Behind the spinning roller of a vacuuming robot, fine dirt escapes under the brush guard. Close most of that gap with a soft strip.

- Datum: the roller's axis, 19 mm above the floor. The roller is 38 mm across and 156 mm long.
- The guard is an ABS shell of 21 mm inside and 23 mm outside radius about that axis, cut flat 3.5 mm above the floor. Its window's rear edge is 15.2 mm behind the axis. It may be pierced behind that edge.
- The whole brush unit rests on the floor through the roller's blades. Nothing else may carry it on a hard floor.
- Grit, hair and rug edges drag on the strip, and it must not peel off.
- 100,000 a year.

If the strip touched a hard floor it would carry weight that belongs to the roller. So it ends 0.8 mm above the floor: low enough to hold back most dirt, and clear of the load.

It has to bend over rug edges, so it is TPE, injection moulded directly onto the guard. The free blade is 0.8 mm thick at its edge. Above it the root widens to 3.4 mm and wraps under and behind the guard's cut edge.

Adhesion alone could peel, so eight keys, 19.5 mm apart, fill tapered holes through the guard. They widen upward from 1.7 to about 2.2 mm, so a pull from below wedges them tighter. On the inside everything is trimmed to the guard's 21 mm radius, which keeps 2 mm to the blades. The strip is as long as the roller, 156 mm.

The model, in CadQuery:

```python
"""Guard lip. A squeegee behind the roller, moulded onto the guard.

The floor is z = 0 and the rear is +y; the roller's axis runs along x at y = -21, z = 19.
"""

import math
import cadquery as cq

WALL = 2
DRAFT = 0.7
ROLLER = (-21, 19)
ROLLER_X = (-81.5, 74.5)
TUNNEL_R = 23
GUARD_FOOT = 3.5


def tunnel(radius):
    """The brush tunnel, round the roller's axis."""
    return cq.Workplane("YZ").center(*ROLLER).circle(radius).extrude(100, both=True)


GUARD_ROOT = GUARD_FOOT + 6.5
GUARD_WINDOW = 15.2
LIP_FOOT, LIP_BLADE, LIP_ROOT, LIP_KEYS = 0.8, 0.8, 3.4, 8  # it clears a hard floor, so that the roller's blades carry the brush unit


def lip_keys():
    """Tapered holes through the guard, which the lip's rubber fills."""
    pitch = ROLLER_L / LIP_KEYS
    height = GUARD_ROOT - (GUARD_FOOT - 0.5)
    end = 2.6 / 2 - height * math.tan(math.radians(4))
    key = cq.Solid.makeCone(2.6 / 2, end, height, cq.Vector(0, 0, 0), cq.Vector(0, 0, -1))
    return (
        cq.Workplane("XY", origin=(sum(ROLLER_X) / 2, ROLLER[0] + GUARD_WINDOW + 2.2, GUARD_ROOT))
        .rarray(pitch, 1, LIP_KEYS, 1)
        .eachpoint(lambda loc: key.moved(loc))
    )


ROLLER_L = ROLLER_X[1] - ROLLER_X[0]

edge, top = ROLLER[0] + GUARD_WINDOW, GUARD_FOOT + 2.5
section = [
    (edge + 0.1, LIP_FOOT),
    (edge + 0.1 + LIP_BLADE, LIP_FOOT),
    (edge + 0.3 + LIP_BLADE, GUARD_FOOT - 1),
    (edge + LIP_ROOT, GUARD_FOOT - 0.8),
    (edge + LIP_ROOT + 0.1, top),
    (edge, top),
]

# the ends narrow by the draft from the top down to the floor
inset = top * math.tan(math.radians(DRAFT))
ends = (
    cq.Workplane("XZ")
    .polyline([(ROLLER_X[0], top), (ROLLER_X[1], top), (ROLLER_X[1] - inset, 0), (ROLLER_X[0] + inset, 0)])
    .close()
    .extrude(40, both=True)
)

# the guard's wall takes the tunnel's room above its foot
above_foot = (
    cq.Workplane("XY", origin=(0, 0, GUARD_FOOT))
    .rect(200, 80)
    .extrude(ROLLER[1] - GUARD_FOOT)
)

lip = (
    cq.Workplane("YZ")
    .polyline(section)
    .close()
    .extrude(100, both=True)
    .intersect(ends)
    .cut(tunnel(TUNNEL_R).intersect(above_foot))
    .union(lip_keys())
    .cut(tunnel(TUNNEL_R - WALL))
)

result = lip
```
